- Job: closes the underside of a small sealed servo and supports the foam pad that presses its circuit board upward.
- Datum: middle of the servo's underside, z up.
- The case above is 20 x 40 mm with 1.3 mm corner chamfers. Its flat seam lies at z 3.3.
- Its cavity is 18 x 38 mm, with corners cut 4.1 mm at 45° and rounded 2.5 mm. It bends inward round the two side screws, to x ±6.78. The cover must centre in it.
- A rubber ring lies in a rebate round the cavity's mouth, 0.7 mm wide and 0.45 mm high, and needs a flat face and an inner guide.
- Screws from below: M1.6 at (±8.45, ±18.45), heads 3.1 x 1.2 mm; M1.4 at (±8.4, −3.3), heads 2.3 x 1.1 mm. No head may stand proud.
- The board's underside is at z 4.5. Below it come parts 1.15 mm high, the pad and a 0.25 mm insulating film. The pad is 3.5 mm thick when free and must be squeezed by two fifths, to 2.1 mm, so the room must be 3.5 mm.
- Mud, splashes, knocks; 3,000 a year.

Flatness at the seam and clamping by small screws decide this piece. It is milled from 6061-T6 in two set-ups, first the inside, then the underside, and anodised.

A lip 1 mm high follows the cavity with 0.03 mm of play. It centres the cover and guides the rubber ring, while the flat face round it squeezes the ring. The lip's top edge is chamfered 0.3 mm to find its way in.

Inside the lip a tray goes down to a 1 mm floor. That gives 3.5 mm under the board: 1.15 mm for the parts, 0.25 mm for the film and 2.1 mm for the pad, which is the squeeze it needs. The lip's wall is 0.77 mm.

The screw heads bear at z 1.3 in open pockets at the corners and sides, so the tallest head stays recessed by 0.1 mm, with 2 mm of metal clamped beneath it. The cover's corners are chamfered only 0.8 mm, which passes 1.63 mm from the screws' centres and covers the 3.1 mm heads by 0.08 mm; the case's 1.3 mm would pass at 1.27 mm and leave them 0.28 mm proud. The case's designer is asked to bring its corner chamfers down to 0.8 mm too, or the cover's corners will stand out 0.35 mm beyond them at the seam. The bottom edge has a 0.7 mm chamfer.

CAD program (FreeCAD, mm):

```python
"""Bottom cover."""

import math

import FreeCAD as App
import Part
from FreeCAD import Vector

WIDTH, LENGTH, CORNER = 20, 40, 0.8  # a larger corner chamfer would bare the screws' heads
LOWER_SEAM = 3.3
BASE_CHAMFER = 0.7
CORNER_SCREWS = [(x, y) for y in (-18.45, 18.45) for x in (-8.45, 8.45)]
SIDE_X, SIDE_Y = 8.4, -3.3
SIDE_SCREWS = [(-SIDE_X, SIDE_Y), (SIDE_X, SIDE_Y)]
BASE_SEAT = 1.3
BASE_POCKET = 3.6
POCKET_R = 1.7
BASE_NOTCH_W = 3.3
M16 = dict(clear=1.7)
M14 = dict(clear=1.5)
WALL, CAVITY_CORNER, CAVITY_R, SIDE_BOSS_R = 1, 4.1, 2.5, 1.62
REGISTER_H, REGISTER_PLAY, LEAD_IN = 1, 0.03, 0.3
RIM = 0.8
COVER_FLOOR = 1


def corner(x, y):
    return [Vector(x, y, 0)]


def arc(x, y, radius, start, end):
    """Start, middle and end of an arc about (x, y), from angles in degrees."""
    angles = [math.radians(a) for a in (start, (start + end) / 2, end)]
    return [Vector(x + radius * math.cos(a), y + radius * math.sin(a), 0) for a in angles]


def symmetric_face(right):
    """A face from the corners and arcs of its right half, listed from -y to +y."""
    left = [[Vector(-p.x, p.y, 0) for p in reversed(piece)] for piece in reversed(right)]
    pieces = right + left
    edges = []
    for before, piece in zip(pieces[-1:] + pieces, pieces):
        if before[-1].distanceToPoint(piece[0]) > 1e-6:
            edges.append(Part.LineSegment(before[-1], piece[0]).toShape())
        if len(piece) == 3:
            edges.append(Part.Arc(*piece).toShape())
    return Part.Face(Part.Wire(edges))


def extrude(face, z, height):
    return face.translated(Vector(0, 0, z)).extrude(Vector(0, 0, height))


def body_outline():
    x, y = WIDTH / 2, LENGTH / 2
    return symmetric_face([
        corner(x - CORNER, -y),
        corner(x, -y + CORNER),
        corner(x, y - CORNER),
        corner(x - CORNER, y),
    ])


def cavity_outline(grow=0):
    """The inside of the case's walls at the seam, passing inside the six screws."""
    # centres of the rounded corners
    x = WIDTH / 2 - WALL - CAVITY_R
    y = LENGTH / 2 - WALL - CAVITY_R
    step = CAVITY_CORNER + CAVITY_R * math.tan(math.pi / 8) - CAVITY_R
    # the roundings beside a side screw touch both the wall and the boss
    rise = math.sqrt((SIDE_BOSS_R + CAVITY_R) ** 2 - (SIDE_X - x) ** 2)
    turn = math.degrees(math.atan2(rise, SIDE_X - x))
    r = CAVITY_R + grow
    return symmetric_face([
        arc(x - step, -y, r, -90, -45),
        arc(x, -y + step, r, -45, 0),
        arc(x, SIDE_Y - rise, r, 0, turn),
        arc(SIDE_X, SIDE_Y, SIDE_BOSS_R - grow, 180 + turn, 180 - turn),
        arc(x, SIDE_Y + rise, r, -turn, 0),
        arc(x, y - step, r, 0, 45),
        arc(x - step, y, r, 45, 90),
    ])


def base_outline():
    """The underside, between the six screws' pockets."""
    x, y = WIDTH / 2, LENGTH / 2
    px, py = x - BASE_POCKET, y - BASE_POCKET
    notch_r = BASE_NOTCH_W / 2
    return symmetric_face([
        corner(px, -y),
        arc(px + POCKET_R, -py - POCKET_R, POCKET_R, 180, 90),
        corner(x, -py),
        corner(x, SIDE_Y - notch_r),
        arc(SIDE_X, SIDE_Y, notch_r, 270, 90),
        corner(x, SIDE_Y + notch_r),
        corner(x, py),
        arc(px + POCKET_R, py + POCKET_R, POCKET_R, 270, 180),
        corner(px, y),
    ])


base = extrude(base_outline(), 0, BASE_SEAT)
base = base.makeChamfer(BASE_CHAMFER, [e for e in base.Edges if e.CenterOfMass.z < 0.01])

body = extrude(body_outline(), BASE_SEAT, LOWER_SEAM - BASE_SEAT)

lip = extrude(cavity_outline(-REGISTER_PLAY), LOWER_SEAM, REGISTER_H)
lip_top = LOWER_SEAM + REGISTER_H
lip = lip.makeChamfer(LEAD_IN, [e for e in lip.Edges if e.CenterOfMass.z > lip_top - 0.01])

cover = base.fuse(body).fuse(lip).removeSplitter()

tray = extrude(cavity_outline(-RIM), COVER_FLOOR, LOWER_SEAM + REGISTER_H)
cover = cover.cut(tray)

for places, screw in ((CORNER_SCREWS, M16), (SIDE_SCREWS, M14)):
    for x, y in places:
        cover = cover.cut(Part.makeCylinder(screw["clear"] / 2, LOWER_SEAM, Vector(x, y, 0)))

result = cover.removeSplitter()
Part.show(result)
```
